A steel-cased power module slides rearward into a metal bay, and the slit between its cover and the bay's roof would leak radio noise. Design the part that bridges this slit electrically across the module's width. The slit is 0.8 mm high but can close completely when the module is lifted. The cover is 0.8 mm sheet with two rows of seven slots, 5.2 mm wide at 9.8 mm pitch. Measured from the module's front, the front slots run from 14.9 to 16.6 mm and the rear ones from 27.8 to 28.7. Under the sheet, 3 mm of height is free behind 16.2 mm, but only 0.1 mm ahead of it. The part must go on without tools or screws and survive repeated insertion; 50,000 are needed a year.

Contact must hold at 0.8 mm and the part must also survive being pressed flat, so I choose arches of 0.05 mm stainless spring steel 301, about 1.5 mm high when free. Seven arches are held at both ends. Six more between them are free at the rear, which gives thirteen contacts over 63.4 mm. The free tips lie down at the cover, so the bay's edge meets a slope and not a tip.

Arches with tight bends don't survive being pressed flat: straightening a radius of 0.825 mm strains the surface by 0.025 / 0.825 = 3%, while hard 301 yields at about 0.7%, so even arches 1.9 mm high spring back to only about 0.7 mm and miss the bay's roof at 0.8 mm. The arch's three bends therefore have a radius of 4 mm, with their corners at 17.3, 23 and 26.7 mm from the front and the middle one 1.7 mm up, and I choose strip with a yield strength of at least 1300 MPa; the strain is then 0.025 / 4 = 0.6%, and the arches stay elastic.

A flattened arch grows by 0.5 mm. The front hooks therefore lap 1.2 mm under the cover and keep 0.7 mm when pressed flat, and their slots have room for the movement. At the rear, folded barbs wider than the 0.9 mm slots squeeze through and spring open beneath the sheet. The strip is hooked in at the front and pressed home behind. A progressive die cuts it and forms the arch, with bends tighter than 4 mm because the strip springs back; slides close the hooks and barbs.

The part in FreeCAD (millimetres):

```python
"""Grounding strip."""

import math

import FreeCAD as App
import Part
from FreeCAD import Vector

W, H = 74, 41
T = 0.8
ROOF = H - T
STRIP_T, STRIP_R = 0.05, 0.4
HOOKS, HOOK_PITCH, HOOK_W, SLIT_W = 7, 9.8, 4.6, 0.5
HOOK_L = 1.2  # lap under the cover; the arch grows by 0.5 when it is pressed flat
SNAP_DROP, SNAP_L, SNAP_R, SNAP_ANGLE = 2, 1.8, 0.3, 20  # the front hooks go in first; the rear ones are barbs, wider than their slots
HOOK_XS = [W / 2 + (i - (HOOKS - 1) / 2) * HOOK_PITCH for i in range(HOOKS)]
HOOK_Y0 = 16.6
HOOK_Y1 = 27.8
ARCH = [(17.3, 0), (23, 1.7), (26.7, 0)]  # toe, crest and heel above the cover
ARCH_R = 4  # wide enough to stay elastic when the arch is pressed flat
BAND_Y0, BAND_Y1, FINGER_Y = 17.7, 20.5, 27.6

top = H + STRIP_T / 2
length = HOOK_XS[-1] - HOOK_XS[0] + HOOK_W


def bend(y, z, heading, radius, angle):
    """Start, middle and end of a bend in the strip's centre line, each as (y, z, heading)."""
    r = math.copysign(radius, angle)
    stations = []
    for a in (heading, heading + angle / 2, heading + angle):
        stations.append((y + r * (math.sin(a) - math.sin(heading)), z + r * (math.cos(heading) - math.cos(a)), a))
    return stations


def side(stations, offset):
    """Points beside the centre line, to the left for a positive offset."""
    x = (W - length) / 2
    return [Vector(x, y - offset * math.sin(a), z + offset * math.cos(a)) for y, z, a in stations]


# centre line from the tip of the hook, over the arch, to the tip of the barb
r_hook, r_snap = STRIP_R + STRIP_T / 2, SNAP_R + STRIP_T / 2
r_arch = ARCH_R + STRIP_T / 2
line = [(HOOK_Y0 + HOOK_L, top - 2 * r_hook, math.pi)]
line += bend(HOOK_Y0, top - 2 * r_hook, math.pi, r_hook, -math.pi)

corners = [(HOOK_Y0, top), *[(y, top + z) for y, z in ARCH], (HOOK_Y1, top)]
for (y0, z0), (y1, z1), (y2, z2) in zip(corners, corners[1:], corners[2:]):
    heading = math.atan2(z1 - z0, y1 - y0)
    angle = math.atan2(z2 - z1, y2 - y1) - heading
    setback = r_arch * math.tan(abs(angle) / 2)
    line += bend(y1 - setback * math.cos(heading), z1 - setback * math.sin(heading), heading, r_arch, angle)

line += bend(HOOK_Y1, top, 0, r_hook, -math.pi / 2)
line += bend(HOOK_Y1 + r_hook, top - r_hook - SNAP_DROP, -math.pi / 2, r_snap, math.radians(SNAP_ANGLE - 180))
y, z, heading = line[-1]
line.append((y + SNAP_L * math.cos(heading), z + SNAP_L * math.sin(heading), heading))

left = side(line, STRIP_T / 2)
right = side(line, -STRIP_T / 2)[::-1]
edges = []
end = right[-1]
for points in (left, right):
    edges.append(Part.LineSegment(end, points[0]).toShape())
    end = points[0]
    for i in range(1, len(points) - 1, 3):
        edges.append(Part.LineSegment(end, points[i]).toShape())
        edges.append(Part.Arc(points[i], points[i + 1], points[i + 2]).toShape())
        end = points[i + 2]
    edges.append(Part.LineSegment(end, points[-1]).toShape())
    end = points[-1]
strip = Part.Face(Part.Wire(edges)).extrude(Vector(length, 0, 0))

# between the hooks, a band with free fingers
gap = HOOK_PITCH - HOOK_W
gap_xs = [x + HOOK_PITCH / 2 for x in HOOK_XS[:-1]]
finger_w = gap - 2 * SLIT_W
gaps = []
under = []
for x in gap_xs:
    band = Part.makeBox(gap, BAND_Y1 - BAND_Y0, 10, Vector(x - gap / 2, BAND_Y0, H - 5))
    finger = Part.makeBox(finger_w, FINGER_Y - BAND_Y0, 10, Vector(x - finger_w / 2, BAND_Y0, H - 5))
    gaps.append(Part.makeBox(gap, 2 * HOOK_Y1, 10, Vector(x - gap / 2, 0, H - 5)).cut(band).cut(finger))
    under.append(
        Part.makeBox(gap, HOOK_Y1 - HOOK_Y0, 2 * SNAP_DROP, Vector(x - gap / 2, HOOK_Y0, ROOF - 2 * SNAP_DROP))
    )

result = strip.cut(gaps).cut(under).removeSplitter()
Part.show(result)
```
